Background: the top of a sushi cutter must be closed over its knives, yet open for washing without tools.

Datum: s up a slope that leans back 37.5° from upright, w square out of it, x from the middle.

- Side walls stand at x = ±150. Each has two inward pegs, 7 mm across and 5 mm long, with 12 mm heads, at s = −90 and −31, w = −12.
- Under this piece the knife frame rises to w = 67 near s = −117.
- The front cover ends at s = −114, with its inner face at w = 83 in the middle. The rear panel's edge is at s = 2, w = −4. Leave no open way to the knives at either.
- A push from a hand must not tip the piece off.
- A sensor on the left wall must detect a magnet, 8 mm across and 1 mm thick, at s = −60, w = −12.
- It comes off daily, in wet hands. 1,500 a year.

Daily removal without tools calls for a catch that can flex thousands of times. Polypropylene does, so the catch is moulded into the cover itself.

The shell is 2.5 mm thick. A dome of 150 mm radius clears the knife frame. It runs on to about s = −124, under the front cover, and a flat flange reaches about s = 11.5 at its middle, over the rear panel's edge.

A skirt on each side has two bayonet slots. The cover drops over the pegs and slides 9 mm down the slope. The upper peg then lies behind a stiff tongue, which resists tipping. At the lower peg a springy arm, 2.2 mm thick, snaps past with a 0.5 mm barb. Its strain is 1.5 × 2.2 × 0.5 / 9.3² = 1.9%, modest for this plastic.

The left skirt has a pocket for the magnet, which is held by a rim staked over its edge with heat, so no glue has to survive washing. The rim leaves a round of 6.6 mm of the magnet bare, so the magnet itself needs a coat that stands daily washing.

The sides have 1.1° of draft. The slots need slides in the mould.

The model, in build123d:

```python
"""Upper cover."""

import functools
import math
from build123d import *

LOW = (Align.CENTER, Align.CENTER, Align.MIN)
FAR = 600  # length of cutting tools that only have to reach past a piece


def sin(degrees):
    return math.sin(math.radians(degrees))


def cos(degrees):
    return math.cos(math.radians(degrees))


def tan(degrees):
    return math.tan(math.radians(degrees))


PEAK = (75.5, 464)
SLOPE_LEAN = 37.5


def on_slope(y, z):
    y, z = y - PEAK[0], z - PEAK[1]
    return y * sin(SLOPE_LEAN) + z * cos(SLOPE_LEAN), z * sin(SLOPE_LEAN) - y * cos(SLOPE_LEAN)


COVER_T = 2.5
COVER_DRAFT = 1.1
SHUT_OFF = 3
COVER_BLEND = 4
COVER_HALF, COVER_RIM = 149, -22  # half width at the rim, and the rim's w
LIP_OUT = 6
BARB, BARB_FROM, BARB_TO, ARM_TIP, SLIT = 0.5, 1.95, 2.6, 5.2, 1.2  # the barbs stand so far into the peg's way, and so far from its middle
COVER_MAGNET_D = 8
COVER_MAGNET_H = 1
STAKE_T = 0.4
STAKE_W = 0.7
PEG_D = 7
PEG_PLAY = 0.3
DOME_CENTRE, DOME_R, DOME_CROWN, DOME_HALF, DOME_END = (51, 313), 150, 3.5, 144, -128
DOME_FACET_R, DOME_FACET_ANGLE = 139, 50
BRIM_W, BRIM_FROM, BRIM_TO, BRIM_CROWN, BRIM_R = 3.5, -108, 7, 5, 22  # the upper cover's flat flange
BRIM_UNDER = BRIM_W - COVER_T
SKIRT_FROM, SKIRT_TO, DOME_PEGS, DOME_PEG_W, DOME_MAGNET = BRIM_FROM + 4, -20, (-90, -31), -12, (-60, -12)
DOME_SLIDE, DOME_ARM = 9, (2.2, 7)  # it drops over its pegs and slides so far down the slope
X = Vector(1, 0, 0)


def rounded(points, inset=0.0, closed=True):
    """A wire through corners (a, b, radius), moved to its left by inset; the arcs keep their centres where they can."""
    spots = [Vector(p[0], p[1]) for p in points]
    count, path = len(spots), []
    for k, (spot, point) in enumerate(zip(spots, points)):
        into = (spot - spots[k - 1] if closed or k else spots[1] - spot).normalized()
        out = (spots[(k + 1) % count] - spot).normalized() if closed or k < count - 1 else into
        turn = math.degrees(math.atan2(into.cross(out).Z, into.dot(out)))
        left = Vector(-into.Y - out.Y, into.X + out.X).normalized()
        corner, way = spot + left * (inset / cos(turn / 2)), math.copysign(1, turn)
        if len(point) > 2 and point[2] and abs(turn) > 0.01:
            radius = max(point[2] - way * inset, 0.4)
            reach = radius * tan(abs(turn) / 2)
            path.append((corner - into * reach, corner + left * (way * radius * (1 / cos(turn / 2) - 1)), corner + out * reach))
        else:
            path.append((corner,))
    edges = []
    for k, corner in enumerate(path):
        if len(corner) == 3:
            edges.append(Edge.make_three_point_arc(*corner))
        if (closed or k < count - 1) and (path[(k + 1) % count][0] - corner[-1]).length > 1e-6:
            edges.append(Edge.make_line(corner[-1], path[(k + 1) % count][0]))
    return Wire(edges)


def outline(points, inset=0.0):
    """The face inside corners that run anticlockwise."""
    return Face(rounded(points, inset))


def facing(point, way, x_dir=None):
    """The place of a part whose z points that way."""
    return Location(Plane(origin=point, z_dir=way, x_dir=x_dir))


def barrel(centre, radius, crown, half):
    """A solid round an axis along x through centre, with a crowned rim; centre is given level, to the rear and up, and on_slope turns it into (s, w)."""
    s, w = on_slope(*centre)
    with BuildPart() as body:
        with BuildSketch(Plane(origin=(0, s, w), x_dir=(1, 0, 0), z_dir=(0, 0, 1))):
            with BuildLine():
                wide = half + 2 * LIP_OUT
                edge = radius + crown * (1 - (wide / half) ** 2)
                Polyline((wide, edge), (wide, 0), (-wide, 0), (-wide, edge))
                ThreePointArc((-wide, edge), (0, radius + crown), (wide, edge))
            make_face()
        revolve(axis=Axis((0, s, w), (1, 0, 0)), revolution_arc=180)
    return body.part


def facets(centre, radius, angle, half):
    """A double cone round an axis along x: it has that radius at x = half, and cuts the facets."""
    s, w = on_slope(*centre)
    with BuildPart() as body:
        with BuildSketch(Plane(origin=(0, s, w), x_dir=(1, 0, 0), z_dir=(0, 0, 1))):
            corners = [(half + reach, radius - reach * tan(angle)) for reach in (20, -40)]
            Polygon((half + 20, 0), *corners, *[(-x, r) for x, r in corners[::-1]], (-half - 20, 0), align=None)
        revolve(axis=Axis((0, s, w), (1, 0, 0)), revolution_arc=180)
    return body.part


def drafted_sides(half, low=COVER_RIM):
    """A block that is so wide at the covers' rim, and narrows outward by their draft."""
    with BuildPart() as body:
        with BuildSketch(Plane.XZ):
            edge = [(half - (w - COVER_RIM) * tan(COVER_DRAFT), w) for w in (low, 130)]
            Polygon(*edge, *[(-x, w) for x, w in edge[::-1]], align=None)
        extrude(amount=FAR, both=True)
    return body.part


def prism(corners):
    """A cutting tool that runs across the whole machine; its corners are (s, w)."""
    with BuildPart() as body:
        with BuildSketch(Plane.YZ):
            Polygon(*corners, align=None)
        extrude(amount=FAR / 2, both=True)
    return body.part


def blends(part):
    """The creases between a cover's front, facets and sides."""
    edges = [edge for face in part.faces().filter_by(GeomType.CONE) for edge in face.edges()]
    return [edge for edge in edges if edge.length > 60]


PEG_HALF = (PEG_D + PEG_PLAY) / 2


def barbed_arm(width, root):
    """Corners round a springy arm, from its root to the slit behind it: aside from the peg, and along the way that the peg came."""
    barb, back = PEG_D / 2 - BARB, PEG_HALF + width
    return [(PEG_HALF, -0.6), (barb, -BARB_FROM), (barb, -BARB_TO), (PEG_HALF + 0.4, -ARM_TIP), (back, -ARM_TIP), (back, root), (back + SLIT, root)]


def magnet_seat(spot):
    """The floor of a magnet's pocket in a cover's left side."""
    return facing((COVER_MAGNET_H + STAKE_T + 0.2 - COVER_HALF, *spot), -X)


def magnet_pocket(spot):
    with BuildPart() as pocket:
        with Locations(magnet_seat(spot)):
            Cylinder(COVER_MAGNET_D / 2 + 0.1, COVER_MAGNET_D, align=LOW)
    return pocket.part


@functools.cache
def dome_body(inset=0.0):
    """The upper cover as one solid, on its flange and skirt; with inset, the room inside it."""
    low, high, half = BRIM_FROM - 2 * bool(inset), BRIM_TO - inset, COVER_HALF - inset
    with BuildPart() as body:
        add(barrel(DOME_CENTRE, DOME_R - inset, DOME_CROWN, DOME_HALF))
        add(facets(DOME_CENTRE, DOME_FACET_R - inset / cos(DOME_FACET_ANGLE), DOME_FACET_ANGLE, DOME_HALF), mode=Mode.INTERSECT)
        add(drafted_sides(DOME_HALF - inset), mode=Mode.INTERSECT)
        end = DOME_END - 2 * bool(inset)
        add(prism([(end + COVER_RIM * tan(SHUT_OFF), COVER_RIM), (100, COVER_RIM), (100, 100), (end + 100 * tan(SHUT_OFF), 100)]), mode=Mode.INTERSECT)
        fillet(blends(body.part), COVER_BLEND - inset)
        with Locations((0, BRIM_FROM / 2, BRIM_W - inset - 1)):
            Box(FAR, 1.5 * -BRIM_FROM, FAR, align=(Align.CENTER, Align.MIN, Align.MAX), mode=Mode.SUBTRACT)
        with BuildSketch(Plane.XY.offset(COVER_RIM)) as brim:
            with BuildLine():
                Polyline((-half, high), (-half, low), (half, low), (half, high))
                ThreePointArc((half, high), (0, high + BRIM_CROWN), (-half, high))
            make_face()
            fillet(brim.vertices().group_by(Axis.Y)[-1], BRIM_R - inset)
        extrude(amount=BRIM_W - inset - COVER_RIM, taper=COVER_DRAFT)
    return body.part


def skirt_gaps():
    """Under the flange, behind and in front of the skirt; the skirt's ends lean, so that the mould shuts beside them."""
    lean = (BRIM_UNDER - COVER_RIM) * tan(SHUT_OFF)
    return [prism([(SKIRT_TO - lean, COVER_RIM), (100, COVER_RIM), (100, BRIM_UNDER), (SKIRT_TO, BRIM_UNDER)]),
            prism([(DOME_END - 20, COVER_RIM), (SKIRT_FROM + lean, COVER_RIM), (SKIRT_FROM, BRIM_UNDER), (DOME_END - 20, BRIM_UNDER)])]


@functools.cache
def dome_room():
    """What the core forms: the hollow, and the places where the skirt is left out."""
    with BuildPart() as room:
        add(dome_body(COVER_T))
        add(skirt_gaps())
    return room.part


def dome_slots():
    """The skirt's bayonet slots, in (s, w): the upper peg slides over a stiff tongue, and the lower one over a springy barb."""
    r, rim, root = PEG_D / 2, COVER_RIM - DOME_PEG_W, DOME_ARM[1]
    arm = [(along, -aside) for aside, along in barbed_arm(*DOME_ARM)[:-1]]
    lower = [(-DOME_SLIDE - PEG_D, rim), (root, rim), *arm[::-1], (root, -PEG_HALF), (root, SLIT - PEG_HALF), (r, SLIT - PEG_HALF), (r, r, r), (-DOME_SLIDE - PEG_D, r)]
    upper = [(-DOME_SLIDE - PEG_HALF - 1, rim), (PEG_HALF + 1 - DOME_SLIDE, rim), (PEG_HALF - DOME_SLIDE, -PEG_HALF, 1), (r, -PEG_HALF, r), (r, r, r), (-DOME_SLIDE - PEG_HALF, r, 2)]
    with BuildSketch() as slots:
        for s, corners in zip(DOME_PEGS, (lower, upper)):
            with Locations((s, DOME_PEG_W)):
                add(outline(corners))
    return slots.sketch


@functools.cache
def upper_cover_blank():
    """As moulded, before the magnet is staked in."""
    with BuildPart() as cover:
        add(dome_body())
        add(dome_room(), mode=Mode.SUBTRACT)
        with BuildSketch(Plane.YZ):
            add(dome_slots())
        extrude(amount=FAR / 2, both=True, mode=Mode.SUBTRACT)
        add(magnet_pocket(DOME_MAGNET), mode=Mode.SUBTRACT)
    return cover.part


blank = upper_cover_blank()
spot = DOME_MAGNET

with BuildPart() as cover:
    add(blank)
    with BuildSketch(Plane(magnet_seat(spot)).offset(COVER_MAGNET_H)):
        Circle(COVER_MAGNET_D / 2 + 0.2)
        Circle(COVER_MAGNET_D / 2 - STAKE_W, mode=Mode.SUBTRACT)
    extrude(amount=STAKE_T)

result = cover.part
```
